- Holds two neighbouring solar modules down on a rail, in the gap between them.
- Datum: the rail's top. The module frames stand on a 0.5 mm earthing clip, are 35 mm high and lie 25 mm apart.
- At most 11 mm of each frame's face may be covered.
- An M8 x 50 socket bolt, with a 13 mm head 8 mm high and a 2 mm spring washer, goes down into a nut in the rail. The nut's thread lies 4 to 16 mm below the datum, the channel's floor 23 mm below.
- At 9 N m the bolt pulls with 9 / (0.2 x 0.008) = 5.6 kN.
- Uplift at 60 m/s is 3.2 kN a module on four clamping points. This clamp serves two modules: 1.6 kN.
- A module must come out from above without its neighbour being lifted.
- 25 years of weather; 72,000 a year.

One bolt has to hold two frames, so the clamp is a channel that hangs in the gap with a wing over each frame. It is a 40 mm slice of extruded 6061-T6, drilled 9 mm and anodised.

- **Wings:** they cover 9 mm of each face, 2 mm less than allowed. They are 4 mm thick at the root and thin to 2 mm at the tip.
- **Channel:** 25 mm wide, so it also spaces the modules. Its 3.5 mm walls carry 2,800 N each, 6.25 mm from the wings' middle: 2,800 x 6.25 / 82 + 20 = 233 MPa. The alloy yields at 240.
- **Floor, 6.5 mm:** it bends with 2,800 x (17 - 3.2) = 39 N m. On 218 mm³ beside the hole that is 178 MPa; a 5 mm floor would reach about 300.
- **Depth:** the floor's top lies 28 mm above the rail. The bolt then passes right through its nut and stops 3 mm above the channel's floor.

The model, in OpenSCAD:

```openscad
// Mid clamp. The bolt's axis is z; z = 0 is the underside of the module frames, 0.5 mm above the rail's top.

$fn = 96;

MODULE_GAP = 25;
HOLE_M8 = 9;
MID_CLAMP_L = 40;
MID_DEPTH = 14;
CLAMP_WALL = 3.5;
CLAMP_FLOOR = 6.5;  // the floor carries the bolt's preload in bending
WING_T = 4;
WING_LAP = 9;
WING_TIP = 2;
WING_SLOPE = 4;
WING_CROWN = 8;
MODULE_H = 35;
eps = 0.01;

// A symmetric outline from its right half, which runs upward.
function both_halves(half) = concat(
    half,
    [for (i = [len(half) - 1 : -1 : 0]) [-half[i][0], half[i][1], half[i][2]]]
);

// The crowned lip that bears on a module frame, from its root round to the top of its wall.
function wing() =
    let (tip = FRAME_AT + WING_LAP, top = MODULE_H + WING_T)
    [
        [FRAME_AT, MODULE_H, 0],
        [tip, MODULE_H, 0.5],
        [tip, MODULE_H + WING_TIP, 1.5],
        [tip - WING_SLOPE, top, WING_CROWN],
        [FRAME_AT - CLAMP_WALL, top, 1]
    ];

FRAME_AT = MODULE_GAP / 2;
MID_SOLE = MODULE_H - MID_DEPTH;
MID_SEAT = MID_SOLE + CLAMP_FLOOR;
// Corners are [u, v, fillet radius].
MID_SECTION = both_halves(concat(
    [[FRAME_AT, MID_SOLE, 0.5]],
    wing(),
    [[FRAME_AT - CLAMP_WALL, MID_SEAT, 1]]
));

function unit(v) = v / norm(v);
function flat(c) = [c[0], c[1]];

// The points that round corner b, on the way from a to c.
function fillet(a, b, c, r) =
    r == 0 ? [b] :
    let (
        to_a = unit(a - b),
        to_c = unit(c - b),
        half = acos(to_a * to_c) / 2,
        centre = b + unit(to_a + to_c) * r / sin(half),
        start = b + to_a * r / tan(half) - centre,
        from = atan2(start[1], start[0]),
        way = to_c[0] * to_a[1] - to_c[1] * to_a[0] > 0 ? 1 : -1,
        turn = way * (180 - 2 * half),
        steps = ceil($fn * abs(turn) / 360)
    )
    [for (i = [0 : steps])
        let (angle = from + turn * i / steps)
        centre + r * [cos(angle), sin(angle)]];

module profile(outline) {
    n = len(outline);
    polygon([
        for (i = [0 : n - 1])
            each fillet(
                flat(outline[(i + n - 1) % n]),
                flat(outline[i]),
                flat(outline[(i + 1) % n]),
                outline[i][2]
            )
    ]);
}

difference() {
    rotate([90, 0, 90])
        linear_extrude(height = MID_CLAMP_L, center = true)
            profile(MID_SECTION);
    translate([0, 0, MID_SOLE - eps])
        cylinder(d = HOLE_M8, h = CLAMP_FLOOR + 2 * eps);
}
```
